A pinion shaft drives the tool flange of a robot's wrist. Datum: x along the shaft, zero at the bend axis.

- It drives a 95-tooth spur gear of module 0.8, 44.8 mm away, at x = 61.8 to 75.7. Peak torque at that gear is 30 N m, in both directions, and is carried by its teeth in front of x = 66.8.
- Needle bearing without inner ring, 10 mm bore, x = 47 to 57.
- Ball bearing 608, 8 mm bore, x = 17.5 to 24.5; it locates the shaft.
- Bevel gear with an 8 mm D bore, flat 3.3 mm from the axis, x = 6 to 17, then a 0.5 mm shim up to the ball bearing. An M4 screw at the rear, with a 12 x 1 mm washer under its head, clamps all three.
- The shaft goes in from the front. The bore behind the teeth is 13.5 mm.
- It runs in grease.
- One per robot, 40 robots a year.

The centre distance fixes 17 teeth, since 0.8 × (95 + 17) / 2 = 44.8. That is also about the fewest that a hob cuts without undercut. The tip circle is then 15.2 mm, too large for the bore behind, so the teeth sit at the front end and everything else gets thinner toward the rear.

At 30 N m the tooth force is about 840 N, and it acts some 19 mm in front of the needle bearing's middle. On the 10 mm journal that gives 840 × 19 / 98 = 163 MPa.

The needles run straight on the shaft. Teeth and track must be hard and the core tough, so I use 16MnCr5 and case-harden only these two. The threaded end stays soft.

Behind the track the shaft steps to 8 mm. The shoulder at x = 24.5 takes the clamping force of the M4 screw through bevel gear, shim and inner ring. The bevel gear drives the shaft through a milled flat. The teeth are hobbed and both journals ground.

The model, in CadQuery:

```python
"""Twist pinion. z is the brief's x: it runs along the shaft from the bend axis toward the teeth."""

import math
import cadquery as cq

SEAT = 0.01
DRILL_POINT = 140
EDGE = 0.3  # the chamfer on the turned edges


def polar(r, angle):
    return r * math.cos(math.radians(angle)), r * math.sin(math.radians(angle))


def spun(points):
    """The solid of revolution about z with the half section points (r, z)."""
    return cq.Workplane("XZ").polyline(points).close().revolve(360, (0, 0, 0), (0, 1, 0))


def gear_outline(module, teeth, backlash):
    """Involute teeth of 20 degrees, the first one on +x."""
    pitch, angle = module * teeth / 2, math.radians(20)
    base, root, tip = pitch * math.cos(angle), pitch - 1.25 * module, pitch + module
    involute = lambda a: math.tan(a) - a
    half = lambda r: math.degrees((math.pi * module / 2 - backlash) / (2 * pitch) + involute(angle) - involute(math.acos(min(base / r, 1))))
    radii = [root, *(base + (tip - base) * k / 3 for k in range(4))]
    return [polar(r, 360 * k / teeth + side * half(r)) for k in range(teeth) for side in (-1, 1) for r in radii[::-side]]


TWIST_MODULE = 0.8
TWIST_PINION_Z = 17
NEEDLE_BEARING = (10, 14, 10)
PINION_BEARING, PINION_BEARING_X = (8, 22, 7), 17.5  # 608

BACKLASH = 0.04  # off each tooth: the centres of a pair may close by 0.11
BEVEL_GEAR_FLAT, BEVEL_GEAR_BACK = 3.3, 17  # back: the mounting distance, which a shim sets
SHIM_T = 0.5
TWIST_TEETH, BEVEL_FRONT, PINION_SEAT_D = (61.5, 75.2), 6, PINION_BEARING[0] - SEAT
PINION_END = BEVEL_FRONT + 0.5  # the end screw clamps bevel gear, shim and inner ring against the shoulder
THREAD_D, THREAD_PITCH, THREAD_DEPTH = 4, 0.7, 8


def pinion_shaft():
    seat_r, shaft_r = PINION_SEAT_D / 2, NEEDLE_BEARING[0] / 2
    tip_r = TWIST_MODULE * (TWIST_PINION_Z + 2) / 2
    shoulder = PINION_BEARING_X + PINION_BEARING[2]
    z0, z1 = TWIST_TEETH
    return spun([
        (0, PINION_END),
        (seat_r - EDGE, PINION_END),
        (seat_r, PINION_END + EDGE),
        (seat_r, shoulder),
        (shaft_r - EDGE, shoulder),
        (shaft_r, shoulder + EDGE),
        (shaft_r, z0),
        (tip_r - EDGE, z0),
        (tip_r, z0 + EDGE),
        (tip_r, z1 - EDGE),
        (tip_r - EDGE, z1),
        (0, z1),
    ])


def tooth_gaps():
    z0, z1 = TWIST_TEETH
    return (
        cq.Workplane("XY", origin=(0, 0, z0))
        .circle(TWIST_MODULE * (TWIST_PINION_Z / 2 + 2))
        .polyline(gear_outline(TWIST_MODULE, TWIST_PINION_Z, BACKLASH))
        .close()
        .extrude(z1 - z0)
    )


def pinion_shaft_flat():
    z0, z1 = PINION_END - 1, BEVEL_GEAR_BACK + SHIM_T / 2
    return cq.Workplane("XY", origin=(BEVEL_GEAR_FLAT, 0, z0)).box(1.5, 30, z1 - z0, centered=(False, True, False))


def pinion_thread():
    """The end screw's tapped hole, with the pilot drill's full depth."""
    r = THREAD_D / 2
    pilot_r = round(THREAD_D - THREAD_PITCH + 0.01, 1) / 2
    floor = PINION_END + THREAD_DEPTH
    deep = floor + 3 * THREAD_PITCH
    return spun([
        (0, PINION_END),
        (r, PINION_END),
        (r, floor),
        (pilot_r, floor),
        (pilot_r, deep),
        (0, deep + pilot_r / math.tan(math.radians(DRILL_POINT / 2))),
    ])


result = pinion_shaft().cut(tooth_gaps()).cut(pinion_shaft_flat()).cut(pinion_thread())
```
